A toy quadcopter's front rotor turns in a duct through a foam wing. This part lines the duct, keeps fingers off the blades and covers the wing's nose.

Datum: rotor axis, z = 0 at the top of the side ducts' rims, nose toward -x; mm.

- Propeller 54.8 diameter, hub top at z 2.5.
- Foam bore 64.5 diameter. The foam's top lies at z -1.2 at x 27.5 and falls 1.5 degrees toward the nose; its 45-degree leading edges meet at x -61.
- Screws of 1.7 come from below at (-21.7, ±29.9), against lugs at z -9.5, and at (-40, ±9), against a circuit board at z -9.4.
- Behind the duct is a pod of 18.5 radius, whose axis passes (32.5, 0, -2) and falls 6.3 degrees toward the tail. Its cover bears at (38.3, 0, 14.2) and takes a 1.4 screw from above.
- A fingertip presses anywhere on top with 3 N.
- Air must pass freely.
- 100,000 a year; plastic under 0.75 won't fill.

Lining, nose and finger guard are one polypropylene moulding, because joints here would add screws and weight. The core rises through the duct into the cage, so the cage's legs lean inward by 24 degrees and everything draws in one direction.

Three rings, 20, 31.8 and 43.6 mm across, sit on three spokes, which meet in a 6 mm disc over the propeller's hub. The wires are only 1.2 × 1.3 mm, to let air through. A keel 0.75 mm wide and 1.5 mm deep beneath makes them over seven times as stiff. The cage stands 12.8 mm above datum at the axis and rises 8.7 degrees to the pod. There a 3 mm spine carries on to the cover's tab, with a 1.1 mm gusset underneath for the push of a screwdriver.

The skin is 1.2 mm, and 1 mm round the nose. Four bosses reach down to their seats, so the screws don't crush the foam. On the three spokes alone the outer ring would be the weak place, at its sides even more than in front, because the spokes stand 126 degrees apart there and 108 in front. With the spokes taken as plain props, the moment at 3 N is 26 N mm. With a keel only 0.9 mm deep the stress would be about 38 MPa, where polypropylene yields at about 30. So the keel is 1.5 mm deep, which brings the stress down to about 24 MPa, and the three legs between the spokes lower it further. Pressed in the middle, the cage bears most in its spine, 35 N mm and about 21 MPa.

The cage has to keep a child's finger off the blades. The toy trade's probe for one is 8.6 mm thick. With only the inner and outer rings, and spokes that stop at the inner one, the openings would be 18.8 mm inside the inner ring, 10.6 mm between the rings and 13 mm or more from the outer ring down to the rim. So the spokes run on to the middle, the ring 31.8 mm across goes between the two, and a hoop 57 mm across runs right round, half way down the legs. At the pod a post hangs it from the spine. No way to the blades is over 8 mm wide: the widest, from the outer ring to the hoop beside the spine, is 7.7 mm. The wires give a little under a push, so the probe must also be tried at 3 N on the first mouldings.

The hoop is 1.2 mm wide and up to 3.1 mm deep. On the three spokes alone it would bear about 34 N mm and 32 MPa at 3 N, and yield. So three more legs run from the outer ring down to the rim, one midway between each two spokes, which leaves it 20 N mm at most and about 19 MPa.

The wires added to keep fingers out cover about 14% of the duct's area, so the rotor's lift must be measured with them before the mould is cut.

CAD program (build123d, mm):

```python
"""Front guard. The origin lies 56.5 mm behind the rotor's axis (toward +x), at the height of the brief's datum."""

from functools import cache
from math import cos, radians, sin, sqrt, tan
from build123d import *

ARM_X, ARM_Y = 56.5, 52
ROTORS = {"front": (-ARM_X, 0, 0, 1, 35), "right": (0, ARM_Y, -90, -1, -3), "rear": (ARM_X, 0, 180, 1, -8), "left": (0, -ARM_Y, 90, -1, -74)}
SPOKE_ANGLE = 126  # spokes and ears (the rear pair of bosses), each way from the arm, which runs from the rotor's axis toward the pod
EAR_R = {"front": 37, "right": 37, "rear": 38, "left": 37}
LUG_Z = {"front": -9.5, "right": -10.5, "rear": -13, "left": -10.5}  # where a guard's boss meets the frame's lug
DRAFT = 1
WING_TOP, WING_EDGE, WING_BOTTOM = -1.2, -7.5, -13
LEAD_EDGE = 117.5
LEAD_ROUND = 26
FOAM_NOSE_R = 3
LEAD_ARCS = (10, 25, 52, 90)  # the nose is a quarter of an oval, in arcs that meet at these angles
UNDERSIDE, UNDERSIDE_R = [(1.2, -8), (20, -8), (36, WING_BOTTOM)], 5  # behind the leading edge, height
BORE_DRAFT = 0.7
HUMP_R = 18.5
HUMP_Z = -4.6
HUMP_SLOPE = 6.3
SKIN = 1.2  # flanges, nose and tail
DUCT_R = 31
RIM_R = 34.8
SKIRT_R = 32.15
SKIRT_Z = -6
RINGS, WIRE_W, WIRE_H, SPOKE_W, SPINE_W, LEG_LEAN = (10, 15.9, 21.8), 1.2, 1.3, 1.5, 3, 24
KEEL_H, RING_KEEL_W, SPOKE_KEEL_W = 1.5, 0.75, 1  # ribs under the wires
MIDDLE_R = 3  # disc in which the spokes meet
LEG_ANGLES = (SPOKE_ANGLE / 2, -SPOKE_ANGLE / 2, 180)  # three more legs, one midway between each two spokes
HOOP_R, HOOP_Z = 28.5, (5.1, 7.2, 8.2)  # keeps fingers out between the legs; heights of its foot, and of its top outside and inside
NOSE_ROOT = 1.8  # the front legs run deeper, into the middle of a rim that slopes away under them
FRONT_CAGE = (12.8, 8.7, 0, 1.4, NOSE_ROOT)
KNEE_R = 3
WIRE_R = 0.4
BOSS_D = 3.6
PILOT_BIG = 1.35
PILOT_SMALL = 1.1
NOSE_WALL, NOSE_JOINT, NOSE_SLOPE, NOSE_LEVEL_X = 1, -39, 1.5, -29  # NOSE_JOINT: x + y of the cap's rear edge
NOSE_BOSS = (-96.5, 9)
DIMPLE_D = 2.4
DIMPLE_H = 0.15
COVER_WALL = 1.1
COVER_ENDS = (-22, 23.5)
COVER_W = 14
COVER_R = 5
SEAM = 0.15
COVER_SCREWS = (-18.2, 19.2)
COVER_SINK = 2
TAB_W = 3.6
TAB_BOSS_L = 4.2
GUSSET_W, GUSSET_DROP, GUSSET_RUN = 1.1, 2.5, 7.5  # under a guard's tab: its foot below the tab's seat, and its run out to the spine's keel
WIFI_Z = -9.4


def sides(x, y):
    return [(x, y), (x, -y)]


def both_sides(half):
    """A closed outline from its right half, which starts and ends on the centre line."""
    return half + [(x, -y) for x, y in half[-2:0:-1]]


def polar(r, angle):
    return r * cos(radians(angle)), r * sin(radians(angle))


def duct(name):
    """A rotor's own frame: the origin on its axis, +x along its arm."""
    x, y, heading = ROTORS[name][:3]
    return Location((x, y, 0), (0, 0, heading))


def in_duct(name, x, y):
    return tuple((duct(name) * Pos(x, y)).position)[:2]


def ears(name):
    return [in_duct(name, *polar(EAR_R[name], side * SPOKE_ANGLE)) for side in (1, -1)]


def crest(x):
    """Height of the pod cover's top."""
    return HUMP_Z - x * tan(radians(HUMP_SLOPE)) + (HUMP_R + COVER_WALL) / cos(radians(HUMP_SLOPE))


def outline(points, plane=Plane.XY):
    with BuildSketch(plane) as shape:
        area = sum(a[0] * b[1] - a[1] * b[0] for a, b in zip(points, points[1:] + points[:1]))
        Polygon(*(points if area > 0 else points[::-1]), align=None)
    return shape.sketch


def oblong(x0, x1, y0, y1, r=0):
    with BuildSketch() as shape:
        with Locations(((x0 + x1) / 2, (y0 + y1) / 2)):
            RectangleRounded(abs(x1 - x0), abs(y1 - y0), r) if r else Rectangle(abs(x1 - x0), abs(y1 - y0))
    return shape.sketch


def prism(plan, z0, z1, draft=0):
    """A plan drawn from z0 up or down to z1, narrowing by the draft."""
    with BuildPart() as solid:
        extrude(plan, amount=abs(z1 - z0), dir=(0, 0, 1), taper=draft)
    return (solid.part if z1 > z0 else solid.part.mirror(Plane.XY)).moved(Pos(0, 0, z0))


def turned(profile, x=0, y=0):
    """A profile of (radius, z) revolved about an upright axis."""
    with BuildPart() as solid:
        revolve(outline(profile, Plane.XZ), Axis.Z)
    return solid.part.moved(Pos(x, y))


def post(x, y, z0, z1, d, draft=DRAFT):
    """A round boss or hole of diameter d at z0, narrowing toward z1."""
    return turned([(0, z0), (d / 2, z0), (d / 2 - abs(z1 - z0) * tan(radians(draft)), z1), (0, z1)], x, y)


def pilot(x, y, z0, z1, d, lead=0.3, draft=BORE_DRAFT):
    """A cored hole from z0 to z1, of diameter d half way down, with a lead-in at z0."""
    way, lean = (1 if z1 > z0 else -1), abs(z1 - z0) / 2 * tan(radians(draft))
    return turned([(0, z0), (d / 2 + lean + lead, z0), (d / 2 + lean, z0 + way * lead), (d / 2 - lean, z1), (0, z1)], x, y)


def across(points, width):
    """A side view (x, z) drawn evenly to both sides."""
    with BuildPart() as solid:
        extrude(outline(points, Plane.XZ), amount=width / 2, both=True)
    return solid.part


def below(z, slope=0, x=0):
    """All under a plane that passes through (x, z) and rises toward +x."""
    rise = 200 * tan(radians(slope))
    return across([(x - 200, -80), (x + 200, -80), (x + 200, z + rise), (x - 200, z - rise)], 400)


def hump(r, x0, x1):
    """The pod's arch, which falls toward the tail."""
    with BuildPart() as solid:
        with BuildSketch(Plane((0, 0, HUMP_Z), x_dir=(0, 1, 0), z_dir=(cos(radians(HUMP_SLOPE)), 0, -sin(radians(HUMP_SLOPE))))):
            with BuildLine():
                arch = CenterArc((0, 0), r, 1, 178)
                Polyline(arch @ 1, (-r - 0.25, -15), (r + 0.25, -15), arch @ 0)
            make_face()
        extrude(amount=50, both=True)
        add(prism(oblong(x0, x1, -30, 30), WING_EDGE, 25, DRAFT), mode=Mode.INTERSECT)
    return solid.part


@cache
def aerofoil(grow=0):
    """The wing's section, run along both leading edges; grow gives the outside of the nose cap."""
    root = Plane((-LEAD_EDGE, 0, 0), x_dir=(1, -1, 0), z_dir=(-1, -1, 0))
    height = WING_TOP - WING_EDGE + grow * SKIN / NOSE_WALL
    with BuildPart() as solid:
        with BuildSketch(root):
            with BuildLine():
                at, heading = (-grow, WING_EDGE), (0, 1)
                for angle in LEAD_ARCS:
                    arc = TangentArc(at, (LEAD_ROUND - (LEAD_ROUND + grow) * cos(radians(angle)), WING_EDGE + height * sin(radians(angle))), tangent=heading)
                    at, heading = arc @ 1, arc % 1
                FilletPolyline((-grow, WING_EDGE), *UNDERSIDE, radius=UNDERSIDE_R)
                Polyline(UNDERSIDE[-1], (200, WING_BOTTOM), (200, at.Y), at)
            make_face()
        extrude(amount=240, both=True)
        split(bisect_by=Plane.XZ, keep=Keep.BOTTOM)
        mirror(about=Plane.XZ)
    return solid.part


def nose_plan(grow=0, joint=NOSE_JOINT):
    edge = LEAD_EDGE + grow * sqrt(2)
    with BuildSketch() as plan:
        add(outline(both_sides([(-edge, 0), ((joint - edge) / 2, (joint + edge) / 2), (joint, 0)])))
        fillet(plan.vertices().sort_by(Axis.X)[0], FOAM_NOSE_R + grow)
    return plan.sketch


def dome(cage, lift=0):
    """The room under a guard's cage, in the rotor's frame; with lift 1, the cage's outside."""
    height, rise, foot, draft, root = cage
    r = DUCT_R + lift * SPOKE_W
    start = [(0, foot - root), (r, foot - root)] if lift else [(0, -15), (r + (foot + 15) * tan(radians(draft)), -15)]
    with BuildPart() as solid:
        add(turned([*start, (r, foot), (r - 22 * tan(radians(LEG_LEAN)), foot + 22), (0, foot + 22)]))
        add(below(height - (1 - lift) * WIRE_H, rise), mode=Mode.INTERSECT)
        fillet(solid.faces().sort_by(Axis.Z)[-1].edges(), KNEE_R)
    return solid.part


def ring_plan(width, flat):
    with BuildSketch() as plan:
        for r in RINGS[::-1]:
            for edge, mode in ((width / 2, Mode.ADD), (-width / 2, Mode.SUBTRACT)):
                with BuildSketch(mode=mode):
                    Circle(r + edge)
                    if flat:
                        add(oblong(flat + edge, 40, -30, 30), mode=Mode.SUBTRACT)
    return plan.sketch


def cage_keels(cage, spine, flat):
    """Narrow ribs under the rings, spokes and legs"""
    height, rise = cage[:2]
    with BuildSketch() as plan:
        add(ring_plan(RING_KEEL_W, flat))
        spokes = [(SPOKE_ANGLE, 0, RIM_R), (-SPOKE_ANGLE, 0, RIM_R), (0, 0, (flat or RINGS[-1]) if spine else RIM_R)]
        for angle, start, end in spokes + [(a, RINGS[-1], RIM_R) for a in LEG_ANGLES]:
            with Locations(Rot(0, 0, angle)):
                add(oblong(start, end, -SPOKE_KEEL_W / 2, SPOKE_KEEL_W / 2))
    with BuildPart() as keels:
        add(prism(plan.sketch, -5, 25))
        add(dome(cage, 0.5), mode=Mode.INTERSECT)
        add(below(height - WIRE_H - KEEL_H, rise), mode=Mode.SUBTRACT)
    return keels.part


def cage_hoop(cage):
    """A level ring half way down the legs, and the post that hangs it from the spine"""
    height, rise = cage[:2]
    r0, r1, (foot, outside, inside) = HOOP_R - WIRE_W / 2, HOOP_R + WIRE_W / 2, HOOP_Z
    top, half = height + HOOP_R * tan(radians(rise)) - WIRE_H / 2, SPINE_W / 2 + 0.2
    with BuildPart() as hoop:
        add(across([(r0 - 0.15, foot), (r1 + 0.15, foot), (r1 + 0.3, top), (r0 - 0.3, top)], 8))
        add(prism(oblong(r0 - 1, r1 + 1, -half, half), foot, top, BORE_DRAFT), mode=Mode.INTERSECT)  # fills all between hoop and spine, so that the mould draws
        add(turned([(r0, foot), (r1, foot), (r1, outside), (r0, inside)]))
    return hoop.part


def cage_wires(cage, spine=0, flat=0):
    """Three rings, three spokes, three more legs and the hoop. spine: the inboard spoke runs this far, straight on to the pod; flat: the outer ring is flattened there."""
    height, rise = cage[:2]
    with BuildSketch() as plan:
        add(ring_plan(WIRE_W, flat))
        Circle(MIDDLE_R)
        if spine:
            add(oblong(0, spine, -SPINE_W / 2, SPINE_W / 2))
    with BuildPart() as pattern:
        add(prism(plan.sketch, -5, 25))
        half = SPOKE_W / 2 + (height + 5) * tan(radians(BORE_DRAFT))
        with Locations(*[Rot(0, 0, a) for a in (SPOKE_ANGLE, -SPOKE_ANGLE) + (() if spine else (0,))]):
            add(prism(oblong(0, RIM_R, -half, half), -5, 25, BORE_DRAFT))
        with Locations(*[Rot(0, 0, a) for a in LEG_ANGLES]):
            add(prism(oblong(RINGS[-1], RIM_R, -half, half), -5, 25, BORE_DRAFT))
    with BuildPart() as wires:
        add(dome(cage, 1))
        add(dome(cage), mode=Mode.SUBTRACT)
        if spine:
            add(prism(oblong(RINGS[-1] + 1, RIM_R, -4, 4), -5, 25), mode=Mode.SUBTRACT)
            slope = tan(radians(rise))
            add(across([(x, height + x * slope - drop) for x, drop in ((RINGS[-1], 0), (RIM_R, 0), (RIM_R, WIRE_H), (RINGS[-1], WIRE_H))], 8))
        add(pattern.part, mode=Mode.INTERSECT)
        top = wires.faces().filter_by(GeomType.PLANE).filter_by(lambda face: face.normal_at().Z > 0.9).sort_by(SortBy.AREA)[-1]
        fillet([edge for edge in top.edges() if edge.length > SPINE_W + 0.5], WIRE_R)
        add(cage_keels(cage, spine, flat))
        add(cage_hoop(cage))
    return wires.part


def skirt(cage, bottom, top):
    """The duct's lining, in the rotor's frame."""
    lean = tan(radians(cage[3]))
    with BuildPart() as lining:
        add(turned([(DUCT_R, bottom), (SKIRT_R - (top - bottom) * lean, bottom), (SKIRT_R, top), (DUCT_R, top)]))
        add(dome(cage), mode=Mode.SUBTRACT)
    return lining.part


def ear_boss(x, y, top, bottom, depth=8.5):
    """Takes a 1.7 mm screw from below"""
    with BuildPart() as boss:
        add(post(x, y, top, bottom, BOSS_D + 0.1, BORE_DRAFT))
        add(pilot(x, y, bottom, bottom + depth, PILOT_BIG), mode=Mode.SUBTRACT)
    return boss.part


def cover_plan(grow=0):
    return oblong(COVER_ENDS[0] - grow, COVER_ENDS[1] + grow, -COVER_W / 2 - grow, COVER_W / 2 + grow, COVER_R + grow)


def tab_seat(end):
    """Height at which the pod cover's front (0) or rear (1) boss bears on a guard's tab."""
    return crest(COVER_SCREWS[end]) - COVER_SINK - 0.9


def cover_tab(end):
    """A cranked tab with a boss for the pod cover's screw"""
    way, x, z = (-1, 1)[end], COVER_SCREWS[end], tab_seat(end)
    web = COVER_ENDS[end] + way * SEAM
    with BuildPart() as tab:
        add(across([(x, z), (web - way * 0.1, z), (web, crest(web) - 0.6), (web + way, crest(web) - 0.6), (web + way * 0.9, z - 1), (x, z - 1)], TAB_W))
        add(post(x, 0, z, z - TAB_BOSS_L, TAB_W + 0.2))
        add(pilot(x, 0, z, z - TAB_BOSS_L, PILOT_SMALL), mode=Mode.SUBTRACT)
    return tab.part


def tab_gusset(end, cage, ring):
    """Runs the spine's keel on from the outer ring to a tab's boss, so that the tab bears a screwdriver's push"""
    way, x, z = (-1, 1)[end], COVER_SCREWS[end], tab_seat(end)
    boss, web = x + way * PILOT_SMALL, COVER_ENDS[end] + way * (SEAM + 0.5)
    height, rise = cage[:2]
    knee, tip = [(way * (ARM_X - r), height + r * tan(radians(rise))) for r in (ARM_X - abs(web) - GUSSET_RUN, ring)]
    top = [(boss, z - 0.5), (web, z - 0.5), (web, crest(web) - 0.6), *[(at, h - WIRE_H / 2) for at, h in (knee, tip)]]
    foot = [*[(at, h - WIRE_H - KEEL_H) for at, h in (tip, knee)], (web, z - GUSSET_DROP), (boss, z - GUSSET_DROP)]
    with BuildPart() as gusset:
        add(across(top + foot, TAB_W))
        add(prism(oblong(-ARM_X, ARM_X, -GUSSET_W / 2, GUSSET_W / 2), crest(web), 0, BORE_DRAFT), mode=Mode.INTERSECT)
    return gusset.part


@cache
def front_bed(lift=0):
    """The wing's top under the front guard; with lift 1, the guard's own top."""
    with BuildPart() as bed:
        add(aerofoil(lift * NOSE_WALL))
        add(below(WING_EDGE), mode=Mode.SUBTRACT)
        add(below(WING_TOP + lift * SKIN, NOSE_SLOPE, NOSE_LEVEL_X), mode=Mode.INTERSECT)
        with BuildSketch(Plane.XY.offset(-10)):
            add(nose_plan(lift * NOSE_WALL + 0.05))
            add(oblong(-ARM_X - 20, -10, -38, 38))
        extrude(amount=15, mode=Mode.INTERSECT)
        add(hump(HUMP_R + lift * COVER_WALL, -37, -10))
    return bed.part


@cache
def make_front_guard():
    with BuildSketch() as plan:
        add(nose_plan(NOSE_WALL + 1))
        with Locations((-ARM_X, 0)):
            Circle(RIM_R)
        add(oblong(-24, COVER_ENDS[0] + COVER_R - 1, -COVER_W / 2, COVER_W / 2))
        add(cover_plan(SEAM), mode=Mode.SUBTRACT)
        with Locations((-ARM_X, 0)):
            Circle(DUCT_R, mode=Mode.SUBTRACT)
    with BuildPart() as guard:
        add(front_bed(1))
        add(front_bed(), mode=Mode.SUBTRACT)
        add(prism(plan.sketch, -10, 25), mode=Mode.INTERSECT)
        add(dome(FRONT_CAGE).moved(duct("front")), mode=Mode.SUBTRACT)
        with BuildPart():  # lining, open toward the pod
            add(skirt(FRONT_CAGE, SKIRT_Z, 0).moved(duct("front")))
            add(below(-SKIN / 2, NOSE_SLOPE, NOSE_LEVEL_X), mode=Mode.INTERSECT)
            add(prism(oblong(-40, 0, -HUMP_R - 1.5, HUMP_R + 1.5), -10, 1, 3), mode=Mode.SUBTRACT)
        add(cage_wires(FRONT_CAGE, DUCT_R + 0.8).moved(duct("front")))
        with BuildPart():
            add([ear_boss(x, y, 0, LUG_Z["front"], 5.8) for x, y in ears("front")])
            add([ear_boss(x, y, 0, WIFI_Z, 6.3) for x, y in sides(*NOSE_BOSS)])
            with BuildPart(mode=Mode.INTERSECT):
                add(front_bed().moved(Pos(0, 0, SKIN / 2)))
                add(below(WING_EDGE + SKIN))
        with BuildPart(mode=Mode.SUBTRACT):  # dimples
            add([post(x, y, 1, WING_EDGE + 1, DIMPLE_D) for x, y in (*ears("front"), *sides(*NOSE_BOSS))])
            add(front_bed(1).moved(Pos(0, 0, -DIMPLE_H)), mode=Mode.SUBTRACT)
        add(cover_tab(0))
        add(tab_gusset(0, FRONT_CAGE, RINGS[-1]))
    return guard.part


result = make_front_guard()
```
